On the undriven side of a servo, a plastic disc turns freely with the customer's link. This part is the disc's bearing, and it keeps the disc on the case. Depths run from the end of the case's boss, positive toward the case.

- Boss: 4.2 mm diameter with a flat 1.8 mm from its axis; it stands 2.7 mm above the floor around it.
- Disc: glass-filled nylon, bore 6.0 mm from depth 0.1 to 2.6; above that a recess of 7.3 mm diameter, open to the disc's face at -1.9.
- A 2 mm screw enters the boss; its washer head is 5.0 mm across and 0.9 mm high and must stay below the disc's face.
- The disc turns slowly under up to 17 N of side load, without grease, and must not unscrew anything.
- Make 50,000 a year.

A dry, slow bearing against glass-filled nylon suits acetal, which slides well. The load is light: 17 N over 5.8 x 2.3 mm is 1.3 MPa.

The sleeve is 5.8 mm across, so the disc has 0.2 mm of play on its diameter. A flange 6.9 mm wide and 0.8 mm thick sits in the disc's recess and holds it in, with 0.1 mm of end play under the flange. The screw's head rests on the flange and ends 0.2 mm below the disc's face.

A turning disc drags on its bearing and could work the screw loose. The sleeve's bore therefore has a flat to match the boss, and it is 0.06 mm under the boss's size for a press fit.

The part is injection moulded and parted under the flange, so no seam crosses the running surface. The plastic enters through the screw's hole, which is then drilled to 2.2 mm, so no gate mark stands on the rim.

CAD program (FreeCAD, mm):

```python
"""Idler cap; the idler is the disc that turns on it.

z = 0 is the flange's outer face, at depth -0.8 in the brief, and z runs toward the case.
CAP_Z and DISH_Z are measured from the disc's face instead."""

import math

import FreeCAD as App
import Part
from FreeCAD import Vector

RIB = 0.8
LEAD_IN = 0.3
CLEAR = 0.1
MOULDED_GRIP = 0.06
CAP_D = 6.9
CENTRE_HEAD = (3.8, 0.9)
CAP_Z = CENTRE_HEAD[1] + 2 * CLEAR  # the screw lies under the idler's face
IDLER_BOSS_D = 4.2
IDLER_BOSS_FLAT = 1.8
CAP_SLEEVE_D = 5.8
CENTRE_CLEAR = 2.2
DISH_Z = 4.6


def keyed_outline(diameter, flat, play=0.0):
    """A round with one flat, that far from its axis."""
    r = (diameter + play) / 2
    x = flat + play / 2
    y = math.sqrt(r**2 - x**2)
    arc = Part.Arc(Vector(x, y, 0), Vector(-r, 0, 0), Vector(x, -y, 0))
    line = Part.LineSegment(Vector(x, -y, 0), Vector(x, y, 0))
    return Part.Face(Part.Wire([arc.toShape(), line.toShape()]))


high = DISH_Z - CAP_Z
cap = Part.makeCylinder(CAP_D / 2, RIB)
cap = cap.fuse(Part.makeCylinder(CAP_SLEEVE_D / 2, high)).removeSplitter()  # the idler's journal, pressed onto the boss
cap = cap.makeChamfer(LEAD_IN, [e for e in cap.Edges if e.CenterOfMass.z > high - 0.01])
boss = keyed_outline(IDLER_BOSS_D, IDLER_BOSS_FLAT, -MOULDED_GRIP).translated(Vector(0, 0, RIB))
cap = cap.cut(boss.extrude(Vector(0, 0, high - RIB)))
cap = cap.cut(Part.makeCylinder(CENTRE_CLEAR / 2, RIB))

result = cap
Part.show(result)
```
